- 60,000 a year, two in each desktop voice companion, for volume up and down.
- Slides vertically in an opening of 5.2 x 6.0 mm, corner radius 0.8, through a top wall 1.8 mm thick. It must not fall out, and must not go in turned by 90°.
- Datum: the opening's axis and the wall's underside.
- Below it, a rubber pad 3 mm across lies 0.4 mm in front of the axis, top 2.4 mm down at rest. It sits on a switch that clicks at 1.6 N and returns the key.
- A fixed stop lies 3.2 mm down, with a gap 4.1 mm wide for the pad.
- Room under the wall: 5.6 mm sideways to the next key, 4.4 mm forward.
- A thumb may press with 50 N, also off centre; 15 N pass to the pad and 35 N to the stop.

The cap is 4.8 x 5.6 mm, which leaves 0.2 mm a side. Turned crosswise, its 5.6 mm does not enter the 5.2 mm opening. It stands about 1.1 mm proud, enough to find by feel. A flange 0.8 mm wider all round keeps it in, with 0.2 mm of free play under the wall.

It is moulded in ABS with a straight draw. Two cores from below leave 1 mm walls and a stem 1.2 mm thick across the middle, so that no solid lump lies under the visible top. The stem is still nearly as thick as the 1.3 mm top that it joins, so a faint sink line may show there, and the first mouldings are to be checked for it.

The stem runs out 1 mm below the flange as a ridge 6.2 mm long. Its middle presses the pad, and its ends land on the stop. The ridge also keeps the flange clear when the cap rocks. Each end bears on about 1.05 x 0.77 mm, so 35 N give 22 MPa. An off-centre press can land one end alone, and the pad then takes less: with 50 N at 2 mm off centre, the end, 2.55 mm out, takes 39 N, at about 48 MPa. That is at the limit of ABS and is to be tested.

The part in FreeCAD (millimetres):

```python
"""Outer button. x runs sideways; the flange's top is z = 0, which lies 0.2 below the wall's underside at rest."""

import math

import FreeCAD as App
import Part
from FreeCAD import Vector

DRAFT, SHOW_DRAFT = 0.5, 1
ROOT_R = 0.25
WALL = 1.8
BUTTON_PROUD = 1.1
OUTER_BUTTON_W = 4.8
BUTTON_D = 5.6
BUTTON_R = 0.6
BUTTON_EDGE_R = 0.4
BUTTON_WALL, BUTTON_CROWN, BUTTON_LIP, BUTTON_FLANGE_T, BUTTON_CORE_R = 1, 1.3, 0.8, 1.2, 0.5
RIDGE_OUT, RIDGE_T, RIDGE_H, RIDGE_EDGE = 0.7, 1.2, 1, 0.2  # its middle presses the rubber pad, and its ends land on the fixed stop
FREE_PLAY = 0.2
CAP_H = FREE_PLAY + WALL + BUTTON_PROUD


def rectangle(w, d, r, y, z):
    """Wire of a rectangle centred on (0, y, z), with corner radius r (0 for sharp corners)."""
    a, b = w / 2, d / 2
    if r == 0:
        return Part.makePolygon([
            Vector(-a, y - b, z), Vector(a, y - b, z), Vector(a, y + b, z), Vector(-a, y + b, z), Vector(-a, y - b, z),
        ])
    up = Vector(0, 0, 1)
    return Part.Wire([
        Part.makeLine(Vector(-a + r, y - b, z), Vector(a - r, y - b, z)),
        Part.makeCircle(r, Vector(a - r, y - b + r, z), up, 270, 360),
        Part.makeLine(Vector(a, y - b + r, z), Vector(a, y + b - r, z)),
        Part.makeCircle(r, Vector(a - r, y + b - r, z), up, 0, 90),
        Part.makeLine(Vector(a - r, y + b, z), Vector(-a + r, y + b, z)),
        Part.makeCircle(r, Vector(-a + r, y + b - r, z), up, 90, 180),
        Part.makeLine(Vector(-a, y + b - r, z), Vector(-a, y - b + r, z)),
        Part.makeCircle(r, Vector(-a + r, y - b + r, z), up, 180, 270),
    ])


def drafted_block(w, d, r, z, height, draft, y=0):
    """Block that narrows from z to z + height; a negative height runs down."""
    inset = abs(height) * math.tan(math.radians(draft))
    end_r = r - inset if r > 0 else 0
    start = rectangle(w, d, r, y, z)
    end = rectangle(w - 2 * inset, d - 2 * inset, end_r, y, z + height)
    return Part.makeLoft([start, end], True, True)


width = OUTER_BUTTON_W

core_w, core_d = width - 2 * BUTTON_WALL, (BUTTON_D - 2 * BUTTON_WALL - RIDGE_T) / 2
cap = drafted_block(width, BUTTON_D, BUTTON_R, 0, CAP_H, SHOW_DRAFT)
cap = cap.makeFillet(BUTTON_EDGE_R, [e for e in cap.Edges if e.BoundBox.ZMin > CAP_H - 0.01])

# flange that keeps the cap in
flange = drafted_block(width + 2 * BUTTON_LIP, BUTTON_D + 2 * BUTTON_LIP, BUTTON_R, 0, -BUTTON_FLANGE_T, DRAFT)
cap = cap.fuse(flange).removeSplitter()

# two cores leave a stem across the middle
core_top = CAP_H - BUTTON_CROWN
cores = [
    drafted_block(core_w, core_d, BUTTON_CORE_R, -BUTTON_FLANGE_T, BUTTON_FLANGE_T + core_top, DRAFT, y)
    for y in (-(core_d + RIDGE_T) / 2, (core_d + RIDGE_T) / 2)
]
cap = cap.cut(cores).removeSplitter()
cap = cap.makeFillet(ROOT_R, [e for e in cap.Edges if abs(e.CenterOfMass.z - core_top) < 0.01])

# the stem runs out as a ridge, so that the flange stays clear when the cap rocks
ridge = drafted_block(width + 2 * RIDGE_OUT, RIDGE_T, 0, -BUTTON_FLANGE_T, -RIDGE_H, SHOW_DRAFT)
cap = cap.fuse(ridge).removeSplitter()
ridge_bottom = -BUTTON_FLANGE_T - RIDGE_H
cap = cap.makeChamfer(
    RIDGE_EDGE,
    [e for e in cap.Edges if e.BoundBox.ZMax < ridge_bottom + 0.01 and e.BoundBox.XLength > width],
)

result = cap
Part.show(result)
```
